This arm links a robot's thigh to the free-turning side of its hip servo; another arm on the far side transmits the torque. Positions are from the hip axis, rearward then upward, in mm.

- Free horn on the axis: 20 across, with four M2 threads on a 15 mm circle, above, below, ahead and behind. A pilot 6.8 across stands 1 proud of its face.
- Two spacers with M3 threads, 7 across flats, at (-9.5, -41) and (29, -58). Their ends are level with the horn's face.
- A motor at (4.8, -67.7) ends 0.5 beyond that level. It is 29 across, with terminals out to a radius of 17.5.
- Load: up to 90 N along the leg, when the sideways hip drive stalls.
- The arm is fitted last, from outside.
- Four a year, for indoor use.

Horn and spacers end in one plane, so a flat plate does the job: 1.5 mm 5052, laser-cut, with no bends. A 7 mm hole takes the horn's pilot and centres the arm on the axis; four M2 holes and two M3 holes take the screws.

The outline follows its fixings, with a 10.5 mm radius round the horn and 6 mm round each spacer. The motor pokes through the arm's plane, so the lower edge is hollowed to a 19.5 mm radius about it, 2 mm clear of the terminals. Two slots, 4 mm wide, run through the middle.

Strength isn't critical. If one spacer took the whole 90 N, the sheet beside its hole would see 90 / ((12 - 3.4) × 1.5) = 7 MPa.

The model, in CadQuery:

```python
"""Outer arm. The origin is a pivot of the knee, with x rearward and y upward; the hip axis is at (11.5, 112)."""

import math
import cadquery as cq


def polar(centre, radius, angle):
    return centre[0] + radius * math.cos(math.radians(angle)), centre[1] + radius * math.sin(math.radians(angle))


SHEET = 1.5
M2 = 2.0
M3 = 3.0
CLEAR = {M2: 2.2, M3: 3.4}
HORN_R = 7.5
HORN_HOLES = [(HORN_R, 0), (0, HORN_R), (-HORN_R, 0), (0, -HORN_R)]
FORK_SLOT = 7
KNEE_Y, KNEE_Z = -11.5, 189  # the knee pivot at the origin: 11.5 ahead of the hip axis, 189 above the floor
HIP_PITCH_Z = 301
PIVOT_A = (40.5, 8)
HIP = (-KNEE_Y, HIP_PITCH_Z - KNEE_Z)
GEAR_MODULE = 0.5
PINION_TEETH, WHEEL_TEETH, SHAFT_TEETH = 10, 80, 11
OUTPUT_TEETH = 81
LAY_ANGLE, MOTOR_ANGLE = 140, 107
LAY = polar(PIVOT_A, GEAR_MODULE * (SHAFT_TEETH + OUTPUT_TEETH) / 2, LAY_ANGLE)
MOTOR = polar(LAY, GEAR_MODULE * (PINION_TEETH + WHEEL_TEETH) / 2, MOTOR_ANGLE)
ARM_SPACERS = [(2, 71), (40.5, 54)]
THIGH_REAR = 46.5
ARM_SLOTS, ARM_SLOT_W = [((16, 95), (31.5, 73.5)), ((24, 101), (38.5, 80))], 4


def wrap(circles):
    """An outline drawn anticlockwise round circles (x, y, radius) and along their tangents; a negative radius is hollow."""
    lines = []
    for (x0, y0, r0), (x1, y1, r1) in zip(circles, circles[1:] + circles[:1]):
        out = math.degrees(math.atan2(y1 - y0, x1 - x0) - math.acos((r0 - r1) / math.hypot(x1 - x0, y1 - y0)))
        lines.append((polar((x0, y0), r0, out), polar((x1, y1), r1, out), out))
    outline = cq.Workplane("XY").moveTo(*lines[-1][1])
    for (x, y, radius), (_, _, came), (end, far, goes) in zip(circles, lines[-1:] + lines, lines):
        sweep = (goes - came) % 360 if radius > 0 else -((came - goes) % 360)
        outline = outline.threePointArc(polar((x, y), radius, came + sweep / 2), end).lineTo(*far)
    return outline.close()


result = (
    wrap([(*HIP, 10.5), (6, 85, 10), (*ARM_SPACERS[0], 6), (*MOTOR, -19.5), (*ARM_SPACERS[1], 6), (THIGH_REAR - 10, 81, 10)])
    .extrude(SHEET)
    .pushPoints([HIP]).circle(FORK_SLOT / 2).cutThruAll()
    .pushPoints([(HIP[0] + x, HIP[1] + y) for x, y in HORN_HOLES]).circle(CLEAR[M2] / 2).cutThruAll()
    .pushPoints(ARM_SPACERS).circle(CLEAR[M3] / 2).cutThruAll()
)

for a, b in ARM_SLOTS:
    length = math.dist(a, b) + ARM_SLOT_W
    angle = math.degrees(math.atan2(b[1] - a[1], b[0] - a[0]))
    result = (
        result.pushPoints([((a[0] + b[0]) / 2, (a[1] + b[1]) / 2)])
        .slot2D(length, ARM_SLOT_W, angle)
        .cutThruAll()
    )
```
